An encoder with its own bearings is screwed rigidly to the end of a motor shaft. Something must stop its housing from turning, yet let it follow the shaft's run-out of up to 0.05 mm and its growth along the axis. The side force on the encoder should stay below 12 N.

Datum: shaft axis and the plane of two fixed posts.
- Posts: 7.5 across, M3 threads at x = ±34.5.
- Encoder: its front face lies within 0.5 of the post plane, with M2.5 threads at y = ±14.5. Its body is 36 across for 9.2 behind that face, then widens to 62.
- A 14 mm shaft passes through the middle.
- The cover's inner wall is 80 across.

The fitter must be able to trim the encoder's angle by at least 3.5° each way. It runs at about 100 °C. 5,000 a year.

I make this a leaf spring, stamped and bent from 0.3 strip of 301 stainless spring steel, so it has no sliding joint that could wear or add play.

A flat ring, 44 inside and 54 outside, surrounds the encoder's body. Two bent legs run from it to the posts, and two more, a quarter turn round, run to the encoder. One pair yields along x and the other along y, while the ring flexes along the axis. All four legs are 12 wide, so they resist turning.

I estimate 170 N/mm across the axis, still to be tested. A run-out of 0.05 then costs 8.5 N.

The ring stands 4.5 high, about 5 clear of the encoder's wide part. The encoder's feet turn inward and end 11.5 from the axis, clear of the shaft. The post feet have slots that let the screws shift 2.5 each way at a radius of 34.5, which is 4° of trim.

The model, in CadQuery:

```python
"""Encoder mount. A leaf spring: two legs to the posts, which stand on the motor's rear shield, give along x, two to the encoder along y, and the ring along the axis; all are stiff about it."""

import math
import cadquery as cq

CLEAR = {2: 2.2, 2.5: 2.7, 3: 3.4, 4: 4.5, 5: 5.5, 8: 9}
POST_PITCH = 69
MOUNT_T = 0.3
MOUNT_RING, MOUNT_H, MOUNT_BEND_R, MOUNT_LEG_W, MOUNT_TIP_R = (44, 54), 4.5, 1.2, 12, 2  # it gives 170 N/mm across the axis and holds 210 N m/rad about it
MOUNT_LEGS, MOUNT_SCREWS, MOUNT_FEET = (39, 56.4), 29, 23  # between the encoder's legs and between the shield's; between the feet's screws and between their tips
MOUNT_SPAN, MOUNT_TRIM = 77, 5  # the slots in its post feet trim the encoder's angle, 4 degrees each way


def polar(radius, angle):
    return radius * math.cos(math.radians(angle)), radius * math.sin(math.radians(angle))


def circle_of(pcd, count, first=0):
    return [polar(pcd / 2, first + k * 360 / count) for k in range(count)]


POST_HOLES = circle_of(POST_PITCH, 2)
MOUNT_SCREW_HOLES = circle_of(MOUNT_SCREWS, 2, 90)


def mount_ring():
    """The flat ring, with the roots of its four legs."""
    outer, half = MOUNT_RING[1] / 2, MOUNT_LEG_W / 2
    end = MOUNT_LEGS[1] / 2 - MOUNT_BEND_R
    shoulder = math.sqrt(outer**2 - half**2)  # where the legs' sides meet the ring
    inner_root = MOUNT_LEGS[0] / 2 + MOUNT_T + MOUNT_BEND_R
    return (
        cq.Workplane("XY", origin=(0, 0, MOUNT_H))
        .moveTo(end, -half)
        .lineTo(end, half)
        .lineTo(shoulder, half)
        .threePointArc((0, outer), (-shoulder, half))
        .lineTo(-end, half)
        .lineTo(-end, -half)
        .lineTo(-shoulder, -half)
        .threePointArc((0, -outer), (shoulder, -half))
        .close()
        .moveTo(0, 0)
        .circle(MOUNT_RING[0] / 2)
        .extrude(-MOUNT_T)
        .union(
            cq.Workplane("XY", origin=(0, 0, MOUNT_H))
            .pushPoints([(0, inner_root + 1), (0, -inner_root - 1)])
            .rect(MOUNT_LEG_W, 2)
            .extrude(-MOUNT_T)
        )
    )


def mount_leg(inside, tip):
    """A leg across +x, from the ring down to a foot that ends at x = tip; inside is its face toward the axis."""
    way = 1 if tip > inside else -1
    back, face = inside + MOUNT_T * (way < 0), inside + MOUNT_T * (way > 0)
    root, small, large = back - way * MOUNT_BEND_R, MOUNT_BEND_R, MOUNT_BEND_R + MOUNT_T
    heel = face + way * small
    s = math.sqrt(0.5)
    return (
        cq.Workplane("XZ")
        .moveTo(root, MOUNT_H)
        .threePointArc((root + way * large * s, MOUNT_H - large + large * s), (face, MOUNT_H - large))
        .lineTo(face, large)
        .threePointArc((heel - way * small * s, large - small * s), (heel, MOUNT_T))
        .lineTo(tip, MOUNT_T)
        .lineTo(tip, 0)
        .lineTo(heel, 0)
        .threePointArc((heel - way * large * s, large - large * s), (back, large))
        .lineTo(back, MOUNT_H - large)
        .threePointArc((root + way * small * s, MOUNT_H - large + small * s), (root, MOUNT_H - MOUNT_T))
        .close()
        .extrude(MOUNT_LEG_W / 2, both=True)
        .edges("|Z")
        .edges(">X" if way > 0 else "<X")
        .fillet(MOUNT_TIP_R)
    )


shield_leg, encoder_leg = mount_leg(MOUNT_LEGS[1] / 2, MOUNT_SPAN / 2), mount_leg(MOUNT_LEGS[0] / 2, MOUNT_FEET / 2)
mount = mount_ring()
for leg, first in ((shield_leg, 0), (encoder_leg, 90)):
    for angle in (first, first + 180):
        mount = mount.union(leg.rotate((0, 0, 0), (0, 0, 1), angle))

slots = (
    cq.Workplane("XY")
    .pushPoints(POST_HOLES)
    .slot2D(MOUNT_TRIM + CLEAR[3], CLEAR[3], 90)
    .extrude(MOUNT_T)
)
screw_holes = cq.Workplane("XY").pushPoints(MOUNT_SCREW_HOLES).circle(CLEAR[2.5] / 2).extrude(MOUNT_T)

result = mount.cut(slots).cut(screw_holes)
```
